- Corner post of a switchboard section, at its front or rear. 5,600 a year, indoors.
- Datum: outer corner at mid-height; depth runs inward from the front (or rear) face.
- Stands between base and top frames 1,910 apart, and is welded to both. It carries about 400 N and a door of up to 30 kg.
- Posts of neighbouring sections meet side to side. Screws 5.5 join them, 32 deep: front posts at heights −925 and +425, rear posts at +925 and −425.
- A 1.5 partition and its 4.6 screw heads lie between those sections. Its screws: 70 deep, at +837.5 in front and +287.5 at the rear.
- On the face: a door seal from 2 to 25 across; hinge screws at 11 across, heights 0, ±467, ±842, −925, −725, −625, −525, −425, −125, −25, 475, 575, 775; cover screws at 30 across, ±240 and ±915.
- Equipment needs spare fixings at 25 pitch, 70 deep.
- The switchboard's four end posts share this section and its holes, except the joining holes. End panels are screwed to them 70 deep, at ±312.5 and ±912.5.

At 5,600 a year, one constant section is worth a set of rolls, so I roll-form it from 2 mm DC01.

The face is 40 wide, which holds the seal and the cover screws beside it. The side is 48 deep, enough for the joining screws. Then the section steps inward, so that its last flange lies 12 mm behind the outer side. The partition and its screw heads fit in that recess while the posts still touch.

A separate post for each corner would mean four parts. Instead I repeat the hinge and partition holes above and below mid-height, so that the same post serves all four corners, two of them upside down. The joining holes are paired the other way: 6.5 clearance at −925 and +425, 4.3 pilots at +925 and −425. A clearance hole then always faces a neighbour's pilot.

The flange carries 9.5 square holes at 25 pitch for cage nuts, with round pilots where screws are already planned.

CAD program (CadQuery, mm):

```python
"""Upright."""

import cadquery as cq

DEPTH = 600
HEIGHT = 2000
THICK = 2
PILOT, CLEAR = 4.3, 6.5  # for thread-forming screws 5.5
RIM = 45  # height of the base and top frames
POST_FACE, POST_SIDE, POST_STEP, POST_DEPTH = 40, 48, 14, 90
POST_ROW, PITCH, CAGE_HOLE = 70, 25, (9.5, 9.5)  # the mounting holes in an upright's flange; the spare ones take cage nuts
BAYING_Y, BAYING_CLEAR_Z = 32, (75, 1425)  # each faces a pilot hole of the neighbour, which stands upside down
COVER_INSET, COVER_Z = 30, (85, 760, 1240, 1915)
PANEL_SCREW_Z = (87.5, 687.5, 1312.5, 1912.5)
PARTITION_SCREWS = [(POST_ROW, 1837.5), (DEPTH - POST_ROW, 1287.5)]
HEADER_Z = 1975
DOOR_LOW, DOOR_HIGH = 25, HEADER_Z
FEEDER_SEAMS = (DOOR_LOW, 325, 525, 925, 1525, 1825, DOOR_HIGH)
TALL_HINGES, INCOMER_HINGES = (158, 1000, 1842), (158, 533, 1467, 1842)
FEEDER_HINGES = tuple(z for low, high in zip(FEEDER_SEAMS[:5], FEEDER_SEAMS[1:]) for z in (low + 50, high - 50))
HINGE_X = 8
HINGE_SCREW = 3


def row(count, pitch, middle=0):
    return [middle + (k - (count - 1) / 2) * pitch for k in range(count)]


bayed = True

half, length = HEIGHT / 2, HEIGHT - 2 * RIM
flange, fixings = POST_STEP - THICK, [*PANEL_SCREW_Z, *(z for _, z in PARTITION_SCREWS)]
hinges = sorted({side * (z - half) for z in TALL_HINGES + INCOMER_HINGES + FEEDER_HINGES for side in (1, -1)})
screws = sorted({side * (z - half) for z in fixings for side in (1, -1)})
inside, outside = THICK, 2 * THICK  # radii of the bends

part = (
    cq.Workplane("XY")
    .moveTo(POST_FACE, 0)
    .lineTo(outside, 0)
    .tangentArcPoint((0, outside), relative=False)
    .lineTo(0, POST_SIDE - outside)
    .tangentArcPoint((outside, POST_SIDE), relative=False)
    .lineTo(flange - inside, POST_SIDE)
    .tangentArcPoint((flange, POST_SIDE + inside), relative=False)
    .lineTo(flange, POST_DEPTH)
    .lineTo(POST_STEP, POST_DEPTH)
    .lineTo(POST_STEP, POST_SIDE - THICK + outside)
    .tangentArcPoint((POST_STEP - outside, POST_SIDE - THICK), relative=False)
    .lineTo(THICK + inside, POST_SIDE - THICK)
    .tangentArcPoint((THICK, POST_SIDE - THICK - inside), relative=False)
    .lineTo(THICK, THICK + inside)
    .tangentArcPoint((THICK + inside, THICK), relative=False)
    .lineTo(POST_FACE, THICK)
    .close()
    .extrude(length / 2, both=True)
)

flange_plane = cq.Workplane("YZ", origin=(flange, 0, 0))
part = part.cut(flange_plane.pushPoints([(POST_ROW, z) for z in screws]).circle(PILOT / 2).extrude(THICK))
# cabinet frame holes at 25
part = part.cut(
    flange_plane.pushPoints([(POST_ROW, z) for z in row(74, PITCH) if z not in screws])
    .rect(*CAGE_HOLE)
    .extrude(THICK)
)

part = part.cut(
    cq.Workplane("XZ")
    .pushPoints([(HINGE_X + HINGE_SCREW, z) for z in hinges] + [(COVER_INSET, z - half) for z in COVER_Z])
    .circle(PILOT / 2)
    .extrude(-THICK)
)

if bayed:
    side_plane = cq.Workplane("YZ")
    part = part.cut(
        side_plane.pushPoints([(BAYING_Y, z - half) for z in BAYING_CLEAR_Z]).circle(CLEAR / 2).extrude(THICK)
    )
    part = part.cut(
        side_plane.pushPoints([(BAYING_Y, half - z) for z in BAYING_CLEAR_Z]).circle(PILOT / 2).extrude(THICK)
    )

result = part
```
